Two folding propeller blades have to be held on a motor of a heavy-lift drone. Your part is the lower, main piece of that hub. Datum: the rotor axis and the motor's flat top.

The motor shaft's 20 mm pilot stands 3 mm above that top. Round it are four M6 threads on a 34 mm circle.

The blades pivot 56 mm either side of the axis. Their roots are 14 mm thick, 40 mm wide, and rounded to 20 mm radius behind the pivot. Each turns on a steel sleeve, 14 mm outside and 17.2 mm long, held by an M8 screw. Each root lies between two washers, 36 mm across and 1 mm thick, under a disc spring 1.2 mm high. A flat plate closes the hub on top.

Blades fold 90 degrees either way and must stop there. Each pulls outward with up to 10 kN, about half of it on your part. Rain and dust; 1,200 a year.

The part is a 10 mm base with a raised block in the middle, milled from 7075 flat bar. The base is 154 x 42 mm with round ends, so it supports the full washers. M8 threads in it take the pivot screws. With 5 kN on the section through a thread, the stress is 5,000/((42 - 8) × 10) = 15 MPa.

The block rises 17.2 mm, the length of the pivot sleeve, so the top plate lands on block and sleeves together. It is 71.8 mm long. That leaves 0.1 mm to the rounded roots, and a blade that folds to a right angle comes to rest with its flat side against the block.

Four 6.6 mm holes pass the M6 screws. The 20 mm pilot bore and both pivots are cut in one set-up, because any offset between them becomes imbalance.

The part in build123d (millimetres):

```python
"""Blade clamp."""

import math
from build123d import *

CLEAR = {3: 3.4, 4: 4.5, 5: 5.5, 6: 6.6, 8: 9}    # clearance holes
HUB_PCD = 34
PILOT_D = 20
PIVOT_R = 56
BLADE_ROOT_R = 20
BLADE_ROOT_T = 14
WASHER_T = 1
CLAMP_T = 10
CLAMP_W = 46
DISC_FITTED = 1.2
CLAMP_GAP = BLADE_ROOT_T + 2 * WASHER_T + DISC_FITTED
CLAMP_H = CLAMP_T + CLAMP_GAP


def cos(degrees):
    return math.cos(math.radians(degrees))


def sin(degrees):
    return math.sin(math.radians(degrees))


def quartered(x, y):
    return [(x, y), (-x, y), (-x, -y), (x, -y)]


ROTOR_SCREWS = quartered(HUB_PCD / 2 * cos(45), HUB_PCD / 2 * sin(45))
PIVOTS = [(PIVOT_R, 0), (-PIVOT_R, 0)]
ON_BASE = (Align.CENTER, Align.CENTER, Align.MIN)


def holes_sketch(*groups):
    """Round holes, in groups of (diameter, places)."""
    with BuildSketch() as sketch:
        for d, places in groups:
            with Locations(*places):
                Circle(d / 2)
    return sketch.sketch


def clamp_outline():
    with BuildSketch() as outline:
        SlotCenterToCenter(2 * PIVOT_R, CLAMP_W - 4)
        RectangleRounded(2 * (PIVOT_R - BLADE_ROOT_R), CLAMP_W - 4, 3)
    return outline.sketch


with BuildPart() as clamp:
    extrude(clamp_outline(), amount=CLAMP_H)
    with Locations(*[(x * (PIVOT_R - BLADE_ROOT_R - 0.1 + 25), 0, CLAMP_T) for x in (-1, 1)]):
        Box(50, CLAMP_W, CLAMP_H, align=ON_BASE, mode=Mode.SUBTRACT)
    extrude(holes_sketch((PILOT_D, [(0, 0)]), (CLEAR[6], ROTOR_SCREWS), (8, PIVOTS)), amount=CLAMP_H, mode=Mode.SUBTRACT)

result = clamp.part
```
